Clamped between an airframe and a lift motor's stator carrier, this cover closes the motor's fixed end, lets cooling air in and passes three 3.9 mm leads, grouped at radius 61.3 and 45° in a silicone grommet that fills their slot. With z = 0 at the airframe face, four M6 screws pass through on a 50 mm circle at 0, 90, 180 and 270°; the carrier's land meets the cover at z = 4, its 40.9 mm nose reaches down to z = 2.2, and it takes four M3 countersunk screws on an 80 mm circle at the same angles; a 141.2 mm screen, half open, is bonded on at z = 4, a retainer 24.6 mm across turns above z = 3, and a ring of 140 bore and 144.6 outside turns above z = 12. The joint passes 51.2 N m by friction, the fan outlet has 1,660 mm², no 2.5 mm probe may enter, and 500 are made a year in a space 160 mm across.

The cover has to be stiff under four screws yet mostly open. I turn a dish from 7075-T6 bar, mill the openings and anodise it black.

The plate is 4 thick. Four 11 mm spokes lie on the screw lines, with vents between them from 47 to 101.5 diameter. Outside a solid band, eleven windows run from 109 to 139.5 between 3 mm ribs. Together they open about 9,900 mm², or 5,000 behind the half-open screen: three times the outlet. The twelfth place holds a lead slot 19 wide, from 114 to 134 diameter, which has no screen: the grommet closes it to the probe.

A 1.2 mm skirt rises to z = 11 and leaves 1 mm to the turning ring, too narrow for the probe. A 41 mm recess centres the carrier's nose, and its floor at z = 2 clears the retainer by 1.

The face is flat to 100.5 diameter, then falls away by a 0.3 bevel and a 3° slope. The M3 heads sit 0.4 below it, so they can't hold the airframe off.

The model, in build123d:

```python
"""Base cover."""

import functools
import math
from build123d import *

EDGE = 0.3
CLEARANCE = {2: 2.4, 3: 3.4, 4: 4.5, 6: 6.6}  # ISO 273 medium
COVER_D, COVER_FLAT_D, BEVEL_D, COVER_RIM_R = 144, 100.5, 103, 0.6
COVER_T, BEVEL_H, COVER_SLOPE, COVER_H, SKIRT_BORE = 4, 0.3, 3, 11, 141.6
SPOKES, SPOKE_W = 4, 11
MOUNT_PCD = 50
MOUNT_HOLE = 6.2
COVER_SCREW_PCD, COVER_SCREW_RECESS, COVER_SCREW_SUNK = 80, 6.2, 0.4
VENT_IN_D, VENT_OUT_D, VENT_R = 47, 101.5, 5
SECTORS, WINDOW_IN_D, WINDOW_OUT_D, WINDOW_R, RIB_W = 12, 109, 139.5, 4, 3
SLOT_ANGLE, SLOT_W, SLOT_IN_D, SLOT_OUT_D, SLOT_R = 45, 19, 114, 134, 2
WINDOW_EDGE = 0.25
SCREW_M = 3
SCREW_HEAD = 6
COVER_RECESS_H = COVER_SCREW_SUNK - (COVER_SCREW_RECESS - SCREW_HEAD) / 2
NOSE_RECESS_D = 41
NOSE_RECESS_Z = 2


def polar(r, angle):
    return r * math.cos(math.radians(angle)), r * math.sin(math.radians(angle))


def half_section(*corners):
    """Half of a turned section. A corner is (diameter, z), with a chamfer as third value, or a radius if that is negative."""
    with BuildSketch() as section:
        Polygon(*[(d / 2, z) for d, z, *_ in corners], align=None)
        for d, z, size in (corner for corner in corners if len(corner) == 3):
            corner = section.vertices().sort_by_distance((d / 2, z))[0]
            chamfer(corner, size) if size > 0 else fillet(corner, -size)
    return Plane.XZ * section.sketch


def sector(inner_d, outer_d, count, web, radius):
    """The rounded opening between two of count radial webs, the first of which lies along X."""
    with BuildSketch() as opening:
        Circle(outer_d / 2)
        Circle(inner_d / 2, mode=Mode.SUBTRACT)
        Polygon((0, 0), (outer_d, 0), polar(outer_d, 360 / count), align=None, mode=Mode.INTERSECT)
        for angle in (0, 360 / count):
            Rectangle(2 * outer_d, web, rotation=angle, mode=Mode.SUBTRACT)
        fillet(opening.vertices(), radius)
    return opening.sketch


def vent(play=0.0):
    return sector(VENT_IN_D - 2 * play, VENT_OUT_D + 2 * play, SPOKES, SPOKE_W - 2 * play, VENT_R + play)


def window():
    return sector(WINDOW_IN_D, WINDOW_OUT_D, SECTORS, RIB_W, WINDOW_R)


def lead_slot(play=0.0):
    with BuildSketch() as slot:
        Circle(SLOT_OUT_D / 2 + play)
        Circle(SLOT_IN_D / 2 - play, mode=Mode.SUBTRACT)
        with PolarLocations(SLOT_OUT_D / 2, 1, SLOT_ANGLE):
            Rectangle(SLOT_OUT_D / 2, SLOT_W + 2 * play, mode=Mode.INTERSECT)
        fillet(slot.vertices(), SLOT_R + play)
    return slot.sketch


VENT_ANGLES = [k * 360 / SPOKES for k in range(SPOKES)]
WINDOW_ANGLES = [k * 360 / SECTORS for k in range(SECTORS) if k != SLOT_ANGLE * SECTORS // 360]


@functools.cache
def screened_openings():
    inner, outer = vent().face(), window().face()
    return [inner.rotate(Axis.Z, a) for a in VENT_ANGLES] + [outer.rotate(Axis.Z, a) for a in WINDOW_ANGLES]


def cover_face_z(r):
    """The height of the slope outside the bevel."""
    return BEVEL_H + (r - BEVEL_D / 2) * math.tan(math.radians(COVER_SLOPE))


COVER_FRONT = [(0, 0), (COVER_FLAT_D, 0), (BEVEL_D, BEVEL_H), (COVER_D, cover_face_z(COVER_D / 2), -COVER_RIM_R), (COVER_D, COVER_H, EDGE)]
COVER_BACK = [(SKIRT_BORE, COVER_H, EDGE), (SKIRT_BORE, COVER_T), (NOSE_RECESS_D, COVER_T, EDGE), (NOSE_RECESS_D, NOSE_RECESS_Z), (0, NOSE_RECESS_Z)]

with BuildPart() as cover:
    revolve(half_section(*COVER_FRONT, *COVER_BACK), Axis.Z)
    extrude(Sketch([*screened_openings(), lead_slot().face()]), COVER_H, dir=(0, 0, 1), mode=Mode.SUBTRACT)
    slope = max(cover.faces().filter_by(GeomType.CONE), key=lambda face: face.area)
    chamfer([edge for wire in slope.inner_wires() for edge in wire.edges()], WINDOW_EDGE)
    with BuildSketch():
        with PolarLocations(0, SPOKES):
            add(vent(WINDOW_EDGE))
    extrude(amount=2 * WINDOW_EDGE, taper=45, mode=Mode.SUBTRACT)
    with Locations(Plane.YX):
        with PolarLocations(MOUNT_PCD / 2, SPOKES):
            Hole(MOUNT_HOLE / 2)
    with Locations(Plane.YX.offset(-COVER_RECESS_H)):
        with PolarLocations(COVER_SCREW_PCD / 2, SPOKES):
            CounterSinkHole(CLEARANCE[SCREW_M] / 2, COVER_SCREW_RECESS / 2, counter_sink_angle=90)

result = cover.part
```
